Along a drone's spray booms, short nozzle lances swing by hand through 90 degrees, from lying along the boom to hanging square to it, and this part carries each one. The datum is the axis of the boom, a carbon tube 20 mm outside with a 1 mm wall; the lance turns on an M4 screw square to that axis, and its head has an eye 7 mm thick with flat sides 6.5 mm from the screw, two of them joined by a corner rounded about it to the same 6.5 mm, plus a 0.8 mm washer behind it. A hose tugs on the nozzle with about 5 N, 90 mm from the screw, its place on the boom must be adjustable, and 400 are needed a year for wet, dusty work.

Drilling a 1 mm carbon wall would weaken it, so the part grips the tube all round. It is milled from 6061-T6 bar, anodised, with a 20.05 mm bore 17.5 mm long. A 1.5 mm slit on one side is drawn shut by an M3 screw, and the clamp can be slid along when that is loose.

Opposite the slit a pad 14 mm wide stands 19 mm from the tube's axis. It is tapped M4 for the lance's screw, with 9 mm of metal before the tube.

Under the pad's face a ledge sticks out 8 mm, enough to pass under the washer and the eye. Its top is 6.5 mm from the screw, so one flat side of the head rests on it in one position and the next flat in the other. One ledge makes both stops. The hose's 0.45 N m presses on it with about 70 N, little for a ledge 4 mm thick.

The part in build123d (millimetres):

```python
"""Lance clamp."""

import math
from collections import namedtuple
from functools import cache
from build123d import *

SLIT = 1.5
BOOM_D = 20
SOCKET_D = 26
LANCE_PAD = 19
LANCE_HEAD = 13
LANCE_CLAMP_SCREW = -14.5
PITCH = {2.5: 0.45, 3: 0.5, 4: 0.7, 5: 0.8, 6: 1, 8: 0.75}  # M8 is a fine thread
CLEAR = {2.5: 2.9, 3: 3.4, 4: 4.5, 5: 5.5, 6: 6.6}
UP = (0, 0, 1)
NX = (-1, 0, 0)
NY = (0, -1, 0)
Drilling = namedtuple("Drilling", "at along d depth kind through lead", defaults=("drill", True, 0))


def outline(points, plane=Plane.XY):
    """A face through corners (u, v) or (u, v, radius)."""
    corners = [Vector(p[0], p[1]) for p in points]
    ends = []
    for k, (p, c) in enumerate(zip(points, corners)):
        a, b = (corners[k - 1] - c).normalized(), (corners[(k + 1) % len(corners)] - c).normalized()
        r, half = p[2] if len(p) > 2 else 0, math.acos(a.dot(b)) / 2
        ends.append((c + a * (r / math.tan(half)), c + (a + b).normalized() * (r / math.sin(half) - r), c + b * (r / math.tan(half))) if r else (c, c, c))
    edges = []
    for (start, middle, end), following in zip(ends, ends[1:] + ends[:1]):
        if (end - start).length > 1e-6:
            edges.append(Edge.make_three_point_arc(start, middle, end))
        if (following[0] - end).length > 1e-6:
            edges.append(Edge.make_line(end, following[0]))
    return plane * Face(Wire(edges))


def plan_view(points, z0, z1, mode=Mode.ADD):
    """Extrudes an outline in x and y from z0 to z1."""
    extrude(outline(points, Plane.XY.offset(z0)), z1 - z0, dir=UP, mode=mode)


def oblong(u0, u1, v0, v1, r=0):
    return [(u0, v0, r), (u1, v0, r), (u1, v1, r), (u0, v1, r)]


def core_depth(hole):
    """How deep the drill goes under a blind thread."""
    return hole.depth + 2.5 * PITCH[hole.d]


def drill(holes):
    """Cuts the holes from the part that is being built."""
    tools = []
    for h in holes:
        r = h.d / 2
        wall = [(r + h.lead, 0), (r, h.lead)] if h.lead else [(r, 0)]
        core = [(r - PITCH[h.d] / 2, z) for z in (h.depth, core_depth(h))] if h.kind == "tap" and not h.through else []
        shape = [(0, 0), *wall, (r, h.depth), *core, (0, core[-1][1] if core else h.depth)]
        tools.append(Plane(h.at, z_dir=h.along).location * Solid.revolve(outline(shape, Plane.XZ), 360, Axis.Z))
    add(tools, mode=Mode.SUBTRACT)


def clearance(at, along, m, depth):
    return Drilling(at, along, CLEAR[m], depth)


def thread(at, along, m, depth, through=False):
    return Drilling(at, along, m, depth, "tap", through)


LANCE_LEDGE = -LANCE_HEAD / 2
LANCE_CLAMP_Z = (LANCE_LEDGE - 4, 7)
LANCE_CLAMP_HOLES = [Drilling((0, 0, LANCE_CLAMP_Z[0]), UP, BOOM_D + 0.05, LANCE_CLAMP_Z[1] - LANCE_CLAMP_Z[0], "bore", True, 0.4), thread((0, LANCE_PAD, 0), NY, 4, LANCE_PAD - BOOM_D / 2 + 0.4, True),
                     clearance((SOCKET_D / 2, LANCE_CLAMP_SCREW, -2), NX, 3, SOCKET_D / 2), thread((0, LANCE_CLAMP_SCREW, -2), NX, 3, SOCKET_D / 2, True)]


@cache
def make_lance_clamp():
    """Its ledge stops the lance both folded and lowered."""
    r = SOCKET_D / 2
    with BuildPart() as clamp:
        plan_view([(-r, -19, 1), (r, -19, 1), (r, 9, 4), (7, 15, 4), (7, LANCE_PAD), (-7, LANCE_PAD), (-7, 15, 4), (-r, 9, 4)], *LANCE_CLAMP_Z)
        plan_view(oblong(-7, 7, LANCE_PAD, LANCE_PAD + 8), LANCE_CLAMP_Z[0], LANCE_LEDGE)
        plan_view(oblong(-SLIT / 2, SLIT / 2, -20, 0), *LANCE_CLAMP_Z, Mode.SUBTRACT)
        drill(LANCE_CLAMP_HOLES)
    return clamp.part


result = make_lance_clamp()
```
